In a robot's wrist, a belt pulley on one side must turn a mitre gear at the centre, and this shaft connects them. Taking the point where the mitre gears' axes cross as zero, the gear's hub sits from 14 to 34 mm. Two 12 x 28 x 8 mm bearings lie in a common cartridge from 34 to 42 and from 72 to 80 mm, a lip seal for a 16 mm surface from 44 to 51 mm, and the pulley from 80 to 97 mm. Gear and pulley have 10 mm bores with 3 mm keyways. The outer rings of the bearings can slide. Peak torque is 1.44 N m at up to 4,500 rpm, reversing often, with the gear end in grease. 300 a year.

I build the shaft about a 16 mm collar that fills the space between the bearings. It spaces their inner rings and gives the seal its running surface. Either side of it are 12.01 mm seats for a light press, then 9.98 mm ends on which gear and pulley slide.

Each seat stops 0.5 mm short of its bearing's outer face, and each end 0.5 mm short of its hub. A screw in the M4 thread at either end therefore clamps hub and inner ring together against the collar, and nothing can rattle when the drive reverses. Two key seats, 3 mm wide and 12 mm long, carry the torque: 1.44 N m at 5 mm radius is 290 N, or about 27 MPa on the key's side.

The 82 mm shaft is turned from heat-treated 42CrMo4 and its seats are ground, since their run-out goes straight into the mitre mesh. The collar is plunge-ground too, to Ra 0.2 to 0.8 µm, since the spiral marks of turning would pump grease past the seal.

The model, in CadQuery:

```python
"""Cross shaft."""

import math
import cadquery as cq

CLOSE_PLAY = 0.02
GRIP = 0.01  # of a bearing's inner ring on its k5 seat; every outer ring slides in an H7 bore
PITCH = {3: 0.5, 4: 0.7, 5: 0.8, 6: 1, 8: 1.25, 10: 1.5, 12: 1.75}
TAP_DRILL = {3: 2.5, 4: 3.3, 5: 4.2, 6: 5, 8: 6.8, 10: 8.5, 12: 10.2}


def point(d):
    """The length of a 140 degree drill point."""
    return d / 2 * math.tan(math.radians(20))


KEY_PROUD = 0.4  # the share of a DIN 6885 key that stands out of its shaft
BELT_WIDTH = 9
BELT_Z = 87.5
CARTRIDGE_FROM = 34
CARTRIDGE_END = 80
SHAFT_D = 12
SHAFT_BEARING = (12, 28, 8)
END_D, END_KEY, COLLAR_D = 10, (3, 12), 16  # of the wrist's shafts; the keys are DIN 6885 A
END_GAP = 0.5


def journal(d, z0, z1, lead):
    """A cylinder from z0 to z1 with a lead-in at both ends."""
    return cq.Workplane("XY", origin=(0, 0, z0)).circle(d / 2).extrude(z1 - z0).faces("<Z or >Z").edges().chamfer(lead)


def tapped_hole(size, depth):
    """The thread and its tap drill, down from z = 0."""
    core = TAP_DRILL[size]
    end = depth + 2 * PITCH[size]
    return (
        cq.Workplane("XZ")
        .polyline([(0, 0), (0, -end - point(core)), (core / 2, -end), (core / 2, -depth), (size / 2, -depth), (size / 2, 0)])
        .close()
        .revolve(360, (0, 0), (0, 1))
    )


SEAT_D = SHAFT_D + GRIP
HUB_SEAT_D = END_D - CLOSE_PLAY
MITRE_FROM = 14
BELT_LANE = (BELT_Z - 1, BELT_Z + BELT_WIDTH + 0.5)
MITRE_KEY_Z, PULLEY_KEY_Z = (MITRE_FROM + CARTRIDGE_FROM) / 2, (CARTRIDGE_END + BELT_LANE[1]) / 2
SHAFT_FROM, SHAFT_END = MITRE_FROM + END_GAP, BELT_LANE[1] - END_GAP

# hub seats, bearing seats and collar
shaft = (
    journal(HUB_SEAT_D, SHAFT_FROM, SHAFT_END, 0.5)
    .union(journal(SEAT_D, CARTRIDGE_FROM + END_GAP, CARTRIDGE_END - END_GAP, 0.3))
    .union(journal(COLLAR_D, CARTRIDGE_FROM + SHAFT_BEARING[2], CARTRIDGE_END - SHAFT_BEARING[2], 0.3))
)

# key seats
width, length = END_KEY
key_seats = (
    cq.Workplane("YZ", origin=(END_D / 2, 0, 0))
    .pushPoints([(0, MITRE_KEY_Z), (0, PULLEY_KEY_Z)])
    .slot2D(length, width, 90)
    .extrude(-(1 - KEY_PROUD) * width)
)

# end screws
end_screw = tapped_hole(4, 10)

result = (
    shaft.cut(key_seats)
    .cut(end_screw.rotate((0, 0, 0), (1, 0, 0), 180).translate((0, 0, SHAFT_FROM)))
    .cut(end_screw.translate((0, 0, SHAFT_END)))
)
```
